This piece seats a drone's rotor motor on the end of its arm and shields the clamps below it. Take as datum the point on the motor's axis level with the top of two clamp blocks, each 54 mm wide, 38 mm high and 12 mm thick, centred 17 mm to either side along the arm: the 31.75 mm arm tube runs through them 19 mm down, ends 36 mm past the axis and has a plug whose tapped M4 nose reaches 41.7 mm, while four M5 bolts at 17 mm along and 21 mm across rise from heads 5 mm high under the clamps into the motor's flat base, 90 mm across. Thrust peaks at 320 N and torque at 15 N m, in rain and dust; 600 a year.

The clamps, tube end and bolt heads all fit inside a circle, so the mount is a cup, mouth down, turned from 6061-T6. The lathe makes seat and skirt together; the mill adds the tube's way and the holes.

The inside is 84 mm across, just past the plug's nose at 41.7 mm radius. With a 2 mm wall the outside is 88 mm, less than the motor's base. The top is 3 mm thick and is squeezed between motor and clamps by the four M5 bolts, so thrust goes straight into the clamps and the skirt only shields. At 46 mm high the cup ends level with the bolt heads: 3 + 38 + 5.

The tube enters through a 32.5 mm hole. Opposite it, an M4 screw holds the skirt to the plug. There is a 25 mm eye in the middle of the top.

CAD program (CadQuery, mm):

```python
"""Motor mount."""

import cadquery as cq

CLEAR = {2.5: 2.9, 3: 3.4, 4: 4.5, 5: 5.5, 6: 6.6}
CLAMP_PITCH = 42
TUBE_CLAMP_H = 38
TUBE_CLAMP_TOP = TUBE_CLAMP_H / 2
MOUNT_D, MOUNT_H, MOUNT_WALL, MOUNT_TOP, MOUNT_EYE, MOUNT_CLAMPS, MOUNT_WAY = 88, 46, 2, 3, 25, 17, 32.5


def make_motor_mount():
    """A cup, mouth down, that covers the clamps; z = 0 is the motor's seat, and the tube comes in from -x."""
    cavity = cq.Workplane("XY", origin=(0, 0, -MOUNT_TOP)).circle(MOUNT_D / 2 - MOUNT_WALL).extrude(-MOUNT_H)
    cup = (
        cq.Workplane("XY")
        .circle(MOUNT_D / 2)
        .extrude(-MOUNT_H)
        .edges("%CIRCLE")
        .chamfer(0.6)
        .cut(cavity)
        .faces(">Z")
        .workplane(origin=(0, 0, 0))
        .hole(MOUNT_EYE)
        .rarray(2 * MOUNT_CLAMPS, CLAMP_PITCH, 2, 2)
        .hole(CLEAR[5])
    )
    for k, d in ((-1, MOUNT_WAY), (1, CLEAR[4])):
        way = cq.Workplane("YZ", origin=(k * MOUNT_D / 2, 0, -MOUNT_TOP - TUBE_CLAMP_TOP))
        cup = cup.cut(way.circle(d / 2).extrude(10, both=True))
    return cup


result = make_motor_mount()
```
